- Holds an electromagnet that couples trailers, at each end of a vehicle's deck.
- Datum: the deck's end face, and a flat seat on its underside, 80.4 mm wide.
- The magnet is 80 mm wide, 32 high and 20 deep. Its front must be flush with the deck's end. Its back has two M4 threads at mid-height, 56 mm apart, and a lead that leaves in the middle, 10 mm below the seat. Two plain holes of 4.5 mm run through it from front to back, also at mid-height, 70 mm apart.
- Four M3 screws come down through the deck, 5.5 and 15.5 mm in from the end and 30 mm to each side. They reach 5 mm below the seat, and must not touch the magnet.
- A trailer can pull straight out with 600 N before the magnet lets go.
- 40 a year, dry hall, weight matters.

Two faces at a right angle are all that is needed, so I saw 80 mm off a stock aluminium angle, 40 x 25 x 5 mm. No fold or weld has to be held square.

The 25 mm flange lies in the deck's seat, above the magnet. The back hangs behind it, 20 mm in from the deck's end, which brings the magnet's front flush. The flange is 5 mm thick, so the M3 screws end level with its underside, and the magnet hangs 0.6 mm lower.

A pull of 600 N acts 16.6 mm below the flange and bends the back with 10 N m. On 80 x 5 mm that is 30 MPa, far below what 6063-T6 bears.

Two M4 holes are countersunk from behind, and a 5 mm hole lets the lead out. Two plain holes of 4.5 mm lie 70 mm apart, in line with the magnet's own. All holes are drilled in a jig; then the part is anodised.

CAD program (CadQuery, mm):

```python
"""Magnet bracket. From its outer corner, the flange runs along +x and the back hangs down. The deck's seat is z = 0, and its end face x = 25."""

import cadquery as cq

CLEAR = {3: 3.4, 4: 4.5, 5: 5.5, 6: 6.6, 8: 9, 10: 11}  # clearance holes, ISO 273 medium
SUNK = 2.24  # an ISO 10642 head, in thread diameters
SIDES = (1, -1)
MAGNET_W = 80
MAGNET_H = 32
MAGNET_HOLE_SPAN, MAGNET_HOLE_D = 70, 4.5
MAGNET_SCREW_SPAN = 56
ANGLE_W, ANGLE_H, ANGLE_T = 25, 40, 5  # stock angle
ANGLE_SCREWS = [(x, a * 30) for x in (9.5, 19.5) for a in SIDES]
MAGNET_DROP = ANGLE_T + 0.6 + MAGNET_H / 2  # clear of the screws' tips
MAGNET_LEAD_DROP, MAGNET_LEAD_HOLE_D = 10, 5

# the back's outer face, with x up
back = cq.Plane(origin=(0, 0, -MAGNET_DROP), xDir=(0, 0, 1), normal=(-1, 0, 0))

bracket = (
    cq.Workplane("XZ")
    .polyline(
        [
            (0, 0),
            (ANGLE_W, 0),
            (ANGLE_W, -ANGLE_T),
            (ANGLE_T, -ANGLE_T),
            (ANGLE_T, -ANGLE_H),
            (0, -ANGLE_H),
        ]
    )
    .close()
    .extrude(MAGNET_W / 2, both=True)
    .copyWorkplane(cq.Workplane("XY"))
    .pushPoints(ANGLE_SCREWS)
    .hole(3, ANGLE_T)
    .copyWorkplane(cq.Workplane(back))
    .pushPoints([(0, a * MAGNET_HOLE_SPAN / 2) for a in SIDES])
    .hole(MAGNET_HOLE_D, ANGLE_T)
    .pushPoints([(0, a * MAGNET_SCREW_SPAN / 2) for a in SIDES])
    .cskHole(CLEAR[4], SUNK * 4, 90, ANGLE_T)
    .pushPoints([(MAGNET_DROP - MAGNET_LEAD_DROP, 0)])
    .hole(MAGNET_LEAD_HOLE_D, ANGLE_T)
)

result = bracket
```
